A 10 kV switch under oil is thrown by a spring and must stop dead at four positions, 90° apart. This part stops it. Radii are from the switch's axis, heights from the steel disc, 250 mm across, that carries the part.

- Two sprung pawls, 6 mm thick, ride on the rotor at heights 11 to 17. At the upper stop their pivots are at x = ±46, y = 59. Their noses are arcs of radius 50 about the pivots, about 8 mm long, and rest outward at radius 98.
- Load must not lift a pawl.
- The rotor's wheel, 172 mm across, turns inside.
- Four bosses on the tank wall, 30 mm in diameter, stand at radius 108, in line with the stops, and end at height 21. They take the torque. An M10 rod runs into each.
- The blow is an estimated 110 N·m, either way.
- 200 a year.

Four teeth inside a ring give the four stops. Each flank is an arc of radius 50.5 about the pawl's pivot, 0.5 mm outside the nose. The push therefore runs through the pivot and cannot lift the pawl.

The pivots are 75 mm from the axis, so 110 N·m puts 110/0.075 = 1,470 N on a tooth. Over roughly 8 × 6 mm of nose that is about 31 MPa. Repeated blows and rubbing matter more, hence wear plate of 450 HB, laser cut; the rods' holes are then drilled, and the flat-bottomed pockets milled.

The teeth end at radius 88 and clear the wheel by 2 mm. The 196 mm bore is the pawls' outward rest.

Thickness is 25 mm: 21 up to the bosses' ends, and 4 for pockets that take them. The pockets are 31 mm wide, so the ring drops over four welded bosses with 0.5 mm to spare all round. They are wider than the 27 mm rim, and the tooth roots in line with them supply the missing metal.

CAD program (build123d, mm):

```python
"""Latch ring. A tooth for each position. The shaft's bearing in the tank wall centres the switch; the tank's four bosses enter this ring's face with play, and take the blow.

z = 0 is the outer face of the tank wall. The ring stands on its disc at z = -76, which is height 0 in the brief.
"""

from math import cos, radians, sin
from build123d import *

CLEAR = {5: 5.5, 6: 6.6, 8: 9, 10: 11, 12: 13.5, 16: 17.5}  # clearance holes
STANDOFF_Z = -55
STANDOFF_SEAT = 31
MECH_Z = (-81, -76)
SWITCH_STEP = 90
LATCH_RING_T, LATCH_BORE, TOOTH_R, TOOTH_PLAY = 25, 196, 88, 0.5
PAWL_AT = (46, 59)
PAWL_REACH = 50
DETENT_AT = (24, 38)
DECK = 250
TIE_R = 108
CUT = Mode.SUBTRACT
THROUGH = (-4000, 4000)
XY = Plane.XY
CENTRE = [(0, 0)]


def about(size, middle=0):
    return middle - size / 2, middle + size / 2


def mid(span):
    return (span[0] + span[1]) / 2


def grid(xs, ys):
    return [(x, y) for x in xs for y in ys]


def polar(radius, angle):
    return radius * cos(radians(angle)), radius * sin(radians(angle))


def raise_sketch(sketch, span, plane, mode):
    extrude(plane.offset(min(span)) * sketch, abs(span[1] - span[0]), dir=plane.z_dir, mode=mode)


def block(xs, ys, zs, r=0, at=CENTRE, plane=XY, mode=Mode.ADD):
    with BuildSketch() as outline:
        with Locations(*[(x + mid(xs), y + mid(ys)) for x, y in at]):
            size = abs(xs[1] - xs[0]), abs(ys[1] - ys[0])
            RectangleRounded(*size, r) if r else Rectangle(*size)
    raise_sketch(outline.sketch, zs, plane, mode)


def rounds(d, span, at=CENTRE, plane=XY, mode=Mode.ADD):
    with BuildSketch() as circles:
        with Locations(*at):
            Circle(d / 2)
    raise_sketch(circles.sketch, span, plane, mode)


def holes(d, at=CENTRE, span=THROUGH, plane=XY):
    rounds(d, span, at, plane, CUT)


SWITCH_TIES = [polar(TIE_R, a) for a in (0, 90, 180, 270)]
PAWL_PIVOTS, DETENT_SEATS = [grid(about(2 * x), [y]) for x, y in (PAWL_AT, DETENT_AT)]

top = MECH_Z[1] + LATCH_RING_T
with BuildPart() as tooth:
    block(about(PAWL_AT[0]), (PAWL_AT[1], TIE_R), (MECH_Z[1], top))
    holes(2 * TOOTH_R)
    holes(2 * (PAWL_REACH + TOOTH_PLAY), PAWL_PIVOTS)
with BuildPart() as latch:
    rounds(DECK, (MECH_Z[1], top))
    holes(LATCH_BORE)
    with PolarLocations(0, 360 // SWITCH_STEP):
        add(tooth.part)
    holes(CLEAR[10], SWITCH_TIES)
    holes(STANDOFF_SEAT, SWITCH_TIES, (STANDOFF_Z, top))

result = latch.part
```
